Design the air block for a valve pod worn on the hip; 10 a year, one shape for both sides.

It carries two 3/2 valves, each 15 mm wide. In a row under each valve lie outlet, supply and exhaust, 3 mm ports at 9 mm pitch. From the supply port the body reaches 12.5 mm past the outlet side and 28 mm past the exhaust side. Two M2.5 screws sit at (5, 6) and (−5, −6) from that port.

Connections, all G1/8 with 13 mm hexagons: one shared supply from behind, and an outlet and an exhaust for each valve. One outlet tube leaves upward, the other downward. An M5 pressure sensor with a hexagon, 9 mm across flats, reads each outlet.

From the block's centre, four M4 screws at ±21 and ±11 hold it to the belt, and two M3 cover screws sit at (22, 23) and (−22, −23). A strap 25 mm wide and 1.5 mm thick runs vertically beneath. Pressure is 4 bar, 6 at most. Keep it flat and light.

One outlet goes up and one down, so the two valves lie side by side, 17 mm apart, with one turned end for end. Each edge then has one outlet and one exhaust, and their hexagons clear by 2 mm.

The block is 58 × 58 × 18 mm, of 6061-T6. The G1/8 threads set the thickness: they leave about 4 mm to each face, and 2.6 mm over the strap's groove, which is 26 mm wide and 1.5 mm deep.

The passages from the edges are straight drillings at mid-thickness. A 6.5 mm gallery, 39 mm deep, feeds both supply ports. Four 4 mm passages meet the outlets and exhausts and stop about 2.5 mm short of the gallery, so no cross-holes need plugging. Each sensor sits straight over its outlet passage, 18 mm from the supply port, which leaves 5.5 mm to the valve's end. Its hexagon reaches 5.2 mm at the corners, so it clears the valve by 0.3 mm whichever way it stops; at 17.5 mm, a corner that stops pointing at the valve would be 0.2 mm in its way.

The four back corners carry no air and are relieved 7.5 mm deep, which saves about 14 g. The valve face and outline are milled in one set-up and the back in a second; the side ports are drilled in a jig.

The part in build123d (millimetres):

```python
"""Manifold. The origin is the middle of its belt side; z points away from the belt, x to the wearer's back, and y up on the left hip, down on the right."""

import math
from build123d import *

ON_BASE = (Align.CENTER, Align.CENTER, Align.MIN)
UNDER_FACE = (Align.CENTER, Align.CENTER, Align.MAX)
WEBBING = 1.5
G18_D = 9.73
G18_DRILL = 8.8
ANCHOR_PITCH = (42, 22)
ANCHOR_HOLE = 4.5
STRAP_W = 25
POD_L, POD_W, POD_R, MANIFOLD_T = 58, 58, 5, 18
STRAP_GROOVE = STRAP_W + 1  # the side strap passes under the manifold
RELIEF, RELIEF_DEPTH, RELIEF_R = (13, 14), 7.5, 6.5  # at its back's corners, to save weight
VALVE_X, VALVE_PORT_PITCH, VALVE_PORT_D = 8.5, 9, 3
VALVE_SCREWS = [(5, 6), (-5, -6)]
GALLERY_D, GALLERY_L, PASSAGE_D, PASSAGE_L = 6.5, 39, 4, 22
PORT_THREAD, PORT_DRILLED = 7.5, 9
SENSOR_Y = 18  # the corners of the sensor's hexagon clear the valve's end
COVER_SCREWS = [(22, 23), (-22, -23)]


def turned(profile):
    """The half section of a round piece, from (radius, z) corners."""
    return Face(Wire.make_polygon([(r, 0, z) for r, z in profile]))


def drilled(diameter, depth):
    """What a 118 degree drill takes out, down from z = 0."""
    return Solid.revolve(turned([(0, 0), (diameter / 2, 0), (diameter / 2, -depth), (0, -depth - diameter / 2 / math.tan(math.radians(59)))]), 360, Axis.Z)


VALVES = [Pos(-VALVE_X, 0, MANIFOLD_T), Pos(VALVE_X, 0, MANIFOLD_T) * Rot(0, 0, 180)]  # the front one's outlet is at +y, the rear one's at -y
OUTLETS = [valve * Pos(0, POD_W / 2, -MANIFOLD_T / 2) * Rot(-90, 0, 0) for valve in VALVES]
EXHAUSTS = [valve * Pos(0, -POD_W / 2, -MANIFOLD_T / 2) * Rot(90, 0, 0) for valve in VALVES]
INLET = Location(Plane((POD_L / 2, 0, MANIFOLD_T / 2), x_dir=(0, -1, 0), z_dir=(1, 0, 0)))
SENSORS = [valve * Pos(0, SENSOR_Y, 0) for valve in VALVES]
MANIFOLD_HOLES = [
    ([valve * Pos(0, k * VALVE_PORT_PITCH, 0) for valve in VALVES for k in (-1, 0, 1)], VALVE_PORT_D, MANIFOLD_T / 2, 0, 0),
    ([valve * Pos(x, y, 0) for valve in VALVES for x, y in VALVE_SCREWS], 2.05, 8.5, 2.5, 6.5),
    ([Pos(x, y, MANIFOLD_T) for x, y in COVER_SCREWS], 2.5, 9, 3, 7),
    (SENSORS, 4.2, 8.5, 5, 5.5),
]

with BuildPart() as manifold:
    with BuildSketch():
        RectangleRounded(POD_L, POD_W, POD_R)
        with GridLocations(*ANCHOR_PITCH, 2, 2):
            Circle(ANCHOR_HOLE / 2, mode=Mode.SUBTRACT)
    extrude(amount=MANIFOLD_T)
    Box(STRAP_GROOVE, POD_W, WEBBING, align=ON_BASE, mode=Mode.SUBTRACT)
    with BuildSketch():
        with GridLocations(POD_L, POD_W, 2, 2):
            RectangleRounded(2 * RELIEF[0], 2 * RELIEF[1], RELIEF_R)
    extrude(amount=RELIEF_DEPTH, mode=Mode.SUBTRACT)
    for places, drill, depth, thread, thread_depth in MANIFOLD_HOLES:
        with Locations(*places):
            add(drilled(drill, depth), mode=Mode.SUBTRACT)
            if thread:
                Cylinder(thread / 2, thread_depth, align=UNDER_FACE, mode=Mode.SUBTRACT)
    with Locations(INLET, *OUTLETS, *EXHAUSTS):  # G1/8 ports
        Cylinder(G18_D / 2, PORT_THREAD, align=UNDER_FACE, mode=Mode.SUBTRACT)
        add(drilled(G18_DRILL, PORT_DRILLED), mode=Mode.SUBTRACT)
    with Locations(*OUTLETS, *EXHAUSTS):
        add(drilled(PASSAGE_D, PASSAGE_L), mode=Mode.SUBTRACT)
    with Locations(INLET):
        add(drilled(GALLERY_D, GALLERY_L), mode=Mode.SUBTRACT)

result = manifold.part
```
